- Turns one wheel of a 12 t vehicle about its upright steering axis, which is the datum. x points outboard, y is square to it.
- Turns on a fixed sleeve through a pressed-in bronze bush, 168 mm outside. A fixed cap, bearing on the bush's flange out to 98 mm radius, holds it down.
- Three upright columns, 49.75 mm thick, stand on it at 185 mm radius, at 60°, 180° and 300° from x. Each is held by an M20 screw from below.
- Each column pulls up with 9 kN at rest and 22 kN in a jolt. Together they pass on 6 kN m of steering torque.
- A hydraulic cylinder acts on a 25 mm pin at x 0, y 220, which is pressed into the plate with 0.06 mm of interference. The plate's hole takes 25 kN.
- Mud and water. 160 a year.

The columns pull up outside the cap's edge, so the plate bends between them. At 98 mm radius the narrowest arm is 234 mm wide, but the same bending runs on across the bush's bore, where a straight cut leaves only 150 mm. With 30 mm of thickness, 22 kN × 87 mm over 22.5 cm³ makes 85 MPa, easy for S355. The thickness also gives the bush 30 mm of seat.

The outline is a belt round the three columns and the pin, laser-cut from plate. At least 61 mm of steel is left round the bush. The pin's eye has a 38 mm radius, so 25 kN over its two sides is 16 MPa.

The steering torque loads each column sideways with 6/(3 × 0.185) = 11 kN. I don't leave that to screws in 22 mm clearance holes: each column stands in a milled seat 6 mm deep with 0.03 mm of play. Those seats, the bush's bore and the hole for the pressed-in pin are machined after cutting. Three small holes take line clamps.

The part in build123d (millimetres):

```python
"""Steering plate."""

from functools import cache
from math import acos, atan2, cos, hypot, radians, sin
from build123d import *

CLEAR = {3: 3.4, 6: 6.6, 8: 9, 10: 11, 12: 13.5, 16: 17.5, 20: 22}  # ISO 273, medium
PIN_D = 25
THRUST_D = 168
STEER_T = 30
LEVER = 220
COLUMN_D = 50
COLUMN_R = 185
PLATE_CORNER = 50
COLUMN_PLAY = 0.25
COLUMN_SINK = 6
COLUMNS = [(COLUMN_R * cos(radians(a)), COLUMN_R * sin(radians(a))) for a in (60, 180, 300)]
DAMPER_X = 190
CLAMP_HOLES = [(-20, 125), (-20, -125), (120, 0)]


def belt(*circles):
    """The outline that runs anticlockwise round circles (x, y, r); a negative r is a hollow, 0 a sharp corner."""
    runs = []
    for (x0, y0, r0), (x1, y1, r1) in zip(circles, circles[1:] + circles[:1]):
        a = atan2(y1 - y0, x1 - x0) - acos((r0 - r1) / hypot(x1 - x0, y1 - y0))
        runs.append((Vector(x0 + r0 * cos(a), y0 + r0 * sin(a)), Vector(x1 + r1 * cos(a), y1 + r1 * sin(a))))
    with BuildSketch() as s:
        with BuildLine():
            for (a, b), (c, _) in zip(runs, runs[1:] + runs[:1]):
                Line(a, b)
                if (c - b).length > 1e-6:
                    TangentArc(b, c, tangent=b - a)
        make_face()
    return s.sketch


def column_plate(front=(-10, 20, 135), outboard=(DAMPER_X, 0, 45)):
    """The outline round the three columns, with one more circle (x, y, r) at the front and one outboard; the steering plate gives its own for both."""
    a, b, c = [(x, y, PLATE_CORNER) for x, y in COLUMNS]
    return belt(a, front, b, (-10, -20, 135), c, outboard)


COLUMN_SEAT_D = COLUMN_D - COLUMN_PLAY + 0.03


@cache
def make_steering_plate():
    with BuildPart() as p:
        extrude(column_plate((0, LEVER, 38), (10, 0, 135)), STEER_T)
        Hole(THRUST_D / 2)
        with Locations(*[(x, y, STEER_T) for x, y in COLUMNS]):
            CounterBoreHole(CLEAR[20] / 2, COLUMN_SEAT_D / 2, COLUMN_SINK)
        with Locations((0, LEVER)):
            Hole(PIN_D / 2)
        with Locations(*CLAMP_HOLES):
            Hole(CLEAR[6] / 2)
    return p.part


result = make_steering_plate()
```
